Each arm of our drone ends in a fork for two rotors. The fork is a glass-filled nylon box, open above and below, and this part closes one open face and stiffens it. There are eight per drone: 20,000 a year.

Datum: the fork's centre, x outward. The open face is flat. Its rim runs through (-70, ±13), (-58, ±22.5), (-13, ±37), (-5, ±29) and (-13, ±8), with rounded corners. Bosses flush with the rim take 2.9 mm tapping screws at (-54, ±18) and (-14, ±30). M3 bolts pass right through the fork at x = -21, -42 and -63 on the centre line, with a head or nut on your part.

When both rotors pull fully, the part carries up to 750 N along x in its own plane. It lives outdoors in spray and is washed daily. Keep it light.

At 20,000 a year a simple two-part mould pays. I use PA6-GF30, the same as the fork, so both swell and expand alike.

The outline follows the fork's rim, so the whole edge bears. The skin is 2 mm thick. At the rearmost bolt, the narrowest of the three places, it is 37 mm wide, less the 3.4 mm hole: 750 / (33.6 x 2) = 11 MPa. Strength is therefore no problem, and stiffness against buckling matters more. A rim 1.6 mm wide and two slanting ribs stand 1 mm above the skin for that. They cost far less weight than a skin of 3 mm all over.

The ribs run between the centre row and the outer screws, so all seven heads or nuts sit on flat skin. All holes are 3.4 mm, moulded in. The edge has 1° of draft, and the flat side goes against the fork.

The part in CadQuery (millimetres):

```python
"""Fork plate."""

import cadquery as cq

DRAFT = 1  # mouldings
M3_CLEAR = 3.4
FORK_PLAN = [(-70, 13, 3), (-58, 22.5, 5), (-13, 37, 5), (-5, 29, 4), (-13, 8, 6)]
FORK_BOLTS = (-21, -42, -63)
FORK_SCREWS = [(x, side * y) for x, y in ((-54, 18), (-14, 30)) for side in (1, -1)]
FORK_PLATE_T = 2


def outline(points):
    """A closed outline on XY; the third number rounds that corner."""
    wire = cq.Wire.makePolygon([cq.Vector(x, y, 0) for x, y, _ in points], close=True)
    for x, y, radius in points:
        corner = min(wire.Vertices(), key=lambda v: (v.Center() - cq.Vector(x, y, 0)).Length)
        wire = wire.fillet2D(radius, [corner])
    return cq.Workplane("XY").add(wire).toPending()


def across_x(half):
    """An outline that is symmetric about its first axis."""
    return [(x, -y, radius) for x, y, radius in half] + half[::-1]


holes, rib = FORK_SCREWS + [(x, 0) for x in FORK_BOLTS], 1
plate = outline(across_x(FORK_PLAN)).extrude(FORK_PLATE_T + rib, taper=DRAFT)

# fields between the rim and two ribs
fields = outline(across_x(FORK_PLAN)).offset2D(-1.6).extrude(rib)
for side in (1, -1):
    fields = fields.cut(
        cq.Workplane("XY")
        .box(80, 1.6, rib, centered=(True, True, False))
        .rotate((0, 0, 0), (0, 0, 1), side * 14)
        .translate((-40, side * 12, 0))
    )
plate = plate.cut(fields.translate((0, 0, FORK_PLATE_T)))

plate = plate.cut(
    cq.Workplane("XY").pushPoints(holes).circle(M3_CLEAR / 2).extrude(FORK_PLATE_T)
)

result = plate
```
